A clamp holds a desk toy on a screen. Its jaw hangs from a hinge, and this part keeps it shut. Measured from the hinge axis, with the jaw shut:

- Hinge pin: 2 mm, running through the part.
- Room along the pin: 16.4 mm between the jaw's lugs.
- Seat on the fixed half: 11.4 mm in front of the axis and 3.4 mm above it, pressed downward.
- Seat on the jaw: 11.2 mm below the axis and 4.5 mm behind it, pressed forward.
- The jaw opens by 90°, taking its seat backward and up.
- Closing torque: at least 65 mN m shut, at most 165 mN m fully open.
- It stays loaded for years in a dry room and is opened by thumb.
- 50,000 a year.

The torque may little more than double over 90°, so the spring has to be soft and wound well up before the jaw starts to move. I use a torsion spring of 1.1 mm wire with a mean diameter of 6.8 mm and 13¼ turns. At 190 GPa that gives 48 mN m per radian: 73 mN m after 87° of winding, with the jaw shut, and 149 mN m at 177°, with it open.

The shut jaw gets less than the coil gives. The legs push the coil against the pin, so its axis lies 1.3 mm behind the hinge axis and 1.3 mm above it. The jaw's leg bears 12.5 mm below the coil's axis but only 11.2 mm below the hinge's, which leaves 73 × 11.2 / 12.5 = 65 mN m. That is the bare minimum, and wire only 1% too thin would miss it. Before the spring is made, its winding must grow by 8°, to 95° shut and 185° open. The shut jaw then gets 72 mN m, and the open one at most 156 mN m.

Spring-hard 301 stainless needs no plating. The highest stress, inside the coil with the jaw open and 185° of winding, is about 1,360 MPa, which this wire carries.

The coil is 16.3 mm long over its ends and fits between the lugs. Each end leaves it through a knee of 3.7 mm radius that bends the opposite way, then runs straight out for 6.5 mm. The legs thus bear near their tips, far from the hinge, which keeps the force on each seat to about 14 N.

The model shows the spring wound, as it sits in the shut clip, with its legs 85° apart. It must be coiled to its free shape, which has 95° less winding: just under 13 turns of 6.9 mm mean diameter, with the legs 10° past parallel. Coiled as drawn, it would not press the shut jaw at all.

The model, in CadQuery:

```python
"""Clip spring, drawn as wound in the shut clip. The origin is the middle of the coil, 1.3 mm behind the hinge axis and 1.3 mm above it; x points down, y forward and z along the pin. Wound about z, from its +x side. Each leg leaves the coil by a knee that turns the other way, and then points straight out."""

import math
import cadquery as cq

CLIP_SPRING_WIRE, CLIP_SPRING_R, CLIP_SPRING_PITCH, CLIP_SPRING_COILS = 1.1, 3.4, 1.15, 13
CLIP_SPRING_KNEE_R = 3.7
CLIP_SPRING_LEG = 6.5
LEG_SPREAD = 85
COIL_WRAP = 360 * CLIP_SPRING_COILS + LEG_SPREAD
COIL_LONG = COIL_WRAP / 360 * CLIP_SPRING_PITCH

coil = cq.Wire.makeHelix(
    CLIP_SPRING_PITCH, COIL_LONG, CLIP_SPRING_R, center=cq.Vector(0, 0, -COIL_LONG / 2)
)
coil_start = (CLIP_SPRING_R, 0, -COIL_LONG / 2)
heading = (0, 2 * math.pi * CLIP_SPRING_R, CLIP_SPRING_PITCH)
spring = (
    cq.Workplane(cq.Plane(origin=coil_start, xDir=(1, 0, 0), normal=heading))
    .circle(CLIP_SPRING_WIRE / 2)
    .sweep(cq.Workplane(obj=coil), isFrenet=True)
)

knee_mid = CLIP_SPRING_KNEE_R * math.sqrt(0.5)
wire = (
    cq.Workplane("XY", origin=coil_start)
    .threePointArc(
        (CLIP_SPRING_KNEE_R - knee_mid, -knee_mid),
        (CLIP_SPRING_KNEE_R, -CLIP_SPRING_KNEE_R),
    )
    .hLine(CLIP_SPRING_LEG)
)
leg = cq.Workplane("XZ", origin=coil_start).circle(CLIP_SPRING_WIRE / 2).sweep(wire)

# The far leg is the near one turned end for end, then round to the leg spread
far_leg = leg.rotate((0, 0, 0), (1, 0, 0), 180).rotate((0, 0, 0), (0, 0, 1), LEG_SPREAD)

result = spring.union(leg).union(far_leg)
```
